We want a plate between a Peltier module and the exchangeable block that holds the sample wells. It stays in the instrument, passes the heat on and carries the temperature sensor and safety fuse.

Datum: the module's centre. The module, 15 x 54 x 5 mm, lies between plate and heat sink. Two M3 screws come up through the sink at y=±31, reach 4.5 mm into the plate and pull with 357 N each. Beyond them, in the same gap, go a thermistor 3.8 mm across and a fuse 11 x 4 x 4 mm. The block covers 16 x 110 mm and is held by two M3 screws at x=-2.7, y=±36.

The plate's window is 20.9 x 93 mm; sealant needs 2 mm all round. It works from 4 to 75 °C, and liquid may be spilt on it. Four per instrument make 4,000 a year.

Sensor and fuse belong on this plate, because then a change of block touches no wiring. That sets the length: module, clamp screws, and then thermistor and fuse centred 40.5 mm out. At 88 mm the fuse ends 1.5 mm inside the edge, and 2.5 mm remains for sealant.

The plate is 6061-T6, which conducts well and holds threads. Flat bar 15.875 mm wide is sawn, faced to 7.94 mm and tapped from both sides.

The thickness has two tasks. The clamp bends the plate over the module with 357 x (31 - 13.5) = 6,250 N mm; divided by 15.875 x 7.94²/6 = 167 mm³ that is 37 MPa, far below yield. It also gives four blind M3 holes, 6.2 mm deep, with 1.7 mm left closed, so a spill cannot run down a screw to the module. Upper and lower threads are 5.7 mm apart in plan, which leaves 2.7 mm of metal between them.

CAD program (CadQuery, mm):

```python
"""Heater plate. It stays in the instrument with its module, sensor and fuse; the block for another plate format goes on with two screws.

The top face is z = 0, and the module's centre lies under x = -3.5, y = 0.
"""

import cadquery as cq


def grid(xs, ys):
    return [(x, y) for x in xs for y in ys]


HEATER = (15.875, 88, 7.94)
STACK_X = -3.5
CLAMP_SCREWS = grid((STACK_X,), (-31, 31))
HEATER_THREAD = 6.2
BLOCK_SCREWS = grid((-6.2,), (-36, 36))

top = cq.Workplane("XY")
underside = cq.Workplane("XY", origin=(0, 0, -HEATER[2]))

plate = (
    underside.center(STACK_X, 0)
    .box(*HEATER, centered=(True, True, False))
    .copyWorkplane(top)
    .pushPoints(BLOCK_SCREWS)
    .circle(3 / 2)
    .cutBlind(-HEATER_THREAD)
    .copyWorkplane(underside)
    .pushPoints(CLAMP_SCREWS)
    .circle(3 / 2)
    .cutBlind(HEATER_THREAD)
)

result = plate
```
